A small brushless motor drives a reduction gear through this pinion, the fastest one in the train. Heights are from the motor's mounting face.
- Shaft: 2 mm, with a flat 0.2 mm deep from 1.2 mm up to its end at 4.0 mm. The motor's own small bearings should see no heavy axial force in assembly.
- Motor's pilot: 5 mm across, 1.1 mm high, stationary.
- Mating wheel: 44 teeth, module 0.3, pressure angle 20°, profile shift −0.4, hardened steel; centre distance 8.4 mm, teeth from 2.0 to 3.3 mm.
- Required step: 3.67 to 1.
- Another wheel passes overhead at 6.4 mm.
- Load: 18 mN m at stall; up to 24,700 rpm, both ways, greased.
- Quantity: 1,500 a year.

The ratio gives 44 / 3.67 = 12 teeth. At 20° that count would be undercut without about 0.3 of profile shift; +0.4 avoids it, matches the wheel's −0.4 and keeps the centre distance at 8.4 mm. The outside is 4.44 mm.

Tooth force is only 0.018 N m / 1.8 mm = 10 N, so wear at 24,700 rpm decides the material, not strength. The pinion is turned from 16MnCr5, broached, hobbed and case-hardened.

A press fit would load the motor's bearings. Instead the bore copies the shaft's flat with 0.03 mm of room for retaining compound: the flat drives and the bond holds. About 0.5 mm of steel remains between bore and tooth roots.

The length is 2.8 mm, against a wheel 1.3 mm wide. This uses the whole flat for bonding, covers the wheel with at least 0.7 mm to spare at each end, and clears the pilot by 0.1 mm.

The model, in FreeCAD:

```python
"""Motor pinion. z = 0 is its end toward the motor, 1.2 mm above the motor's mounting face."""

import math
import FreeCAD as App
import Part
from FreeCAD import Vector

MODULE = {1: 0.3, 2: 0.3, 3: 0.4, 4: 0.4}
PINION_TEETH = {1: 12, 2: 10, 3: 10, 4: 11}
PRESSURE_ANGLE, SHIFT = 20, 0.4  # pinions are shifted out, wheels in


def polar(radius, degrees):
    return Vector(radius * math.cos(math.radians(degrees)), radius * math.sin(math.radians(degrees)), 0)


MOTOR_SHAFT_D = 2
MOTOR_FLAT = 0.2
MOTOR_PINION_B = 2.8
BOND_GAP = 0.03


def gear_outline(module, teeth, shift):
    """Involute teeth with root fillets, one on +X."""
    alpha, pitch_r = math.radians(PRESSURE_ANGLE), module * teeth / 2
    base_r, root_r = pitch_r * math.cos(alpha), pitch_r - module * (1.25 - shift)
    tip_r = pitch_r + module * (1 + shift)
    fillet_r = 0.38 * module
    foot_r = max(base_r, root_r + fillet_r)

    def half(r):
        roll = math.acos(min(1, base_r / r))
        thick = (math.pi / 2 + 2 * shift * math.tan(alpha)) / teeth
        return math.degrees(thick + math.tan(alpha) - alpha - math.tan(roll) + roll)

    gap = 180 / teeth
    flank = (foot_r, (foot_r + tip_r) / 2, tip_r)
    edges = []
    for k in range(teeth):
        mid = 2 * gap * k
        for points in (
            [polar(r, mid - half(r)) for r in flank],
            [polar(tip_r, mid + side * half(tip_r)) for side in (-1, 0, 1)],
            [polar(r, mid + half(r)) for r in reversed(flank)],
            [polar(foot_r, mid + half(foot_r)), polar(root_r, mid + gap), polar(foot_r, mid + 2 * gap - half(foot_r))],
        ):
            edges.append(Part.Arc(*points).toShape())
    return Part.Face(Part.Wire(edges))


def pinion_outline(stage):
    return gear_outline(MODULE[stage], PINION_TEETH[stage], SHIFT)


def motor_shaft_outline(play=0.0):
    """Round, with a flat toward +X."""
    radius = (MOTOR_SHAFT_D + play) / 2
    flat_x = radius - MOTOR_FLAT
    flat_y = math.sqrt(radius**2 - flat_x**2)
    top, bottom = Vector(flat_x, flat_y, 0), Vector(flat_x, -flat_y, 0)
    round_side = Part.Arc(top, Vector(-radius, 0, 0), bottom).toShape()
    flat = Part.LineSegment(bottom, top).toShape()
    return Part.Face(Part.Wire([round_side, flat]))


pinion = pinion_outline(1).extrude(Vector(0, 0, MOTOR_PINION_B))
pinion = pinion.cut(motor_shaft_outline(BOND_GAP).extrude(Vector(0, 0, MOTOR_PINION_B)))

result = pinion
Part.show(result)
```
